- Closes the upper end of a small air cylinder in a robot's gripper.
- Bore: 16 mm, with a recess at its mouth, 20 mm in diameter and 2 mm deep.
- A flat plate is screwed onto the body's top and covers the mouth entirely.
- Air at 6 bar below the plug, switched at every cycle. The upper port is 43 mm below the body's top, and the piston never comes nearer than 56 mm.
- Sealed by an O-ring of 1.5 mm cord, 13.5 mm inside.
- It must come out for a change of the piston's seals.
- One per robot: 300 a year.

The air pushes the plug up with 0.6 x π x 16² / 4 = 121 N. The covering plate is there anyway, so it holds the plug, which needs neither thread nor circlip to stay in. With the plate off, a plain plug would not lift out: it lies flush, the slit round its rim is only 0.25 mm wide, and its O-ring grips the bore. So it has an M4 thread in the middle of its top, 5 mm deep in a blind hole of 7.5 mm, and a screw pulls it. Under the drill's point 1.9 mm of metal remain, so the hole lets no air through.

A rim, 19.5 mm in diameter and 2 mm thick, fills the recess. It keeps the plug from sliding down the bore and ends flush with the body, so the plate lies flat on both.

The body below is 15.9 mm, an easy fit. Its groove is 13.6 mm at the floor, which leaves 1.2 mm for the 1.5 mm cord, a squeeze of one fifth. A 0.5 mm chamfer leads it into the bore. Below that is a short nose, 10 mm in diameter.

With so little load, 6061 bar is ample, and the whole plug is turned, groove included. The thread lies on its axis, so the lathe drills and taps it too.

CAD program (CadQuery, mm):

```python
"""Gripper plug."""

import cadquery as cq

LEAD_IN = 0.5
PLUG_T = 8
PLUG_RIM = 2
PLUG_SEAL = 5
GRIPPER_BORE = 16
PULL_D, PULL_L = 4, 5  # M4 thread by which a screw pulls the plug out, drawn at its outer diameter
PULL_CORE, PULL_HOLE_L, PULL_POINT = 3.3, 7.5, 0.6  # its blind hole, and the drill's point below


def seal_groove(radius, bore, z, cord):
    """Corners, from below, of the groove of an O-ring that the bore squeezes by a fifth."""
    floor, half = bore / 2 - 0.8 * cord, (1.35 if cord == 2 else 1)
    return [(radius, z - half), (floor, z - half), (floor, z + half), (radius, z + half)]


bore = GRIPPER_BORE
cord = 1.5
nose = 5
nose_l = PLUG_T + 2

r = bore / 2 - 0.05
cap = (
    cq.Workplane("XZ")
    .polyline([
        (0, -nose_l),
        (nose, -nose_l),
        (nose, -PLUG_T),
        (r - LEAD_IN, -PLUG_T),
        (r, LEAD_IN - PLUG_T),
        *seal_groove(r, bore, -PLUG_SEAL, cord),
        (r, -PLUG_RIM),
        (r + 1.8, -PLUG_RIM),
        (r + 1.8, 0),
        (PULL_D / 2, 0),
        (PULL_D / 2, -PULL_L),
        (PULL_CORE / 2, -PULL_L),
        (PULL_CORE / 2, -PULL_HOLE_L),
        (0, -PULL_HOLE_L - PULL_POINT),
    ])
    .close()
    .revolve(360, (0, 0), (0, 1))
)

result = cap
```
